- Covers a truck's load wheel from above, so that no shoe or pallet edge touches the running tyre.
- Datum: the wheel's axis, and the inner face of the leg that carries it; widths run outward from that face.
- Tyre: 285 mm diameter, from 63 to 163 mm.
- An upright axle plate, from 44 to 59 mm, has a round upper edge of radius 152 about the axis. It carries the hood.
- Behind, the leg's top sheet ends 135 mm from the axis, 87.5 mm above it. In front, a sensor's roof begins 135 mm from the axis; its top is 55.5 mm above it.
- The leg is 155 mm wide, and the hood may not be wider.
- A person may step on it: 1,000 N at the outer edge.
- Two per truck, 300 a year.

An arc of plate does the whole job. Its inside radius is 152, so it sits on the axle plate's round edge along its full length and clears the tyre by 9.5 mm.

It runs from 27 degrees above the forward horizontal to 147 degrees. The rear end then meets the leg's top sheet, and the front end stops above the sensor's roof.

I use 8 mm S355, laser-cut as a plain rectangle and rolled. The hood overhangs the axle plate by 96 mm. Even taken as a flat strip 327 long, it sees 1,000 x 96 / 3,488 = 28 MPa under a foot, and the curve stiffens it further. The thickness is there for knocks from pallets.

At 155 wide it leaves the tyre's outermost 8 mm uncovered; the width limit allows no more.

CAD program (FreeCAD, mm):

```python
"""Wheel hood, drawn for the right leg: z runs outward along the wheel's axis from the leg's inner face, x points forward and y up."""

import FreeCAD as App
import Part
from FreeCAD import Vector

LEG_Y = 462
LEG_OUT = 617
HOOD_R, HOOD_T, HOOD_ARC = 152, 8, (27, 147)


def rect(u0, u1, v0, v1):
    """Rectangular face in the XZ plane."""
    return Part.Face(Part.makePolygon([
        Vector(u0, 0, v0),
        Vector(u0, 0, v1),
        Vector(u1, 0, v1),
        Vector(u1, 0, v0),
        Vector(u0, 0, v0),
    ]))


profile = rect(HOOD_R, HOOD_R + HOOD_T, 0, LEG_OUT - LEG_Y)
profile.rotate(Vector(0, 0, 0), Vector(0, 0, 1), HOOD_ARC[0])

result = profile.revolve(Vector(0, 0, 0), Vector(0, 0, 1), HOOD_ARC[1] - HOOD_ARC[0])
Part.show(result)
```
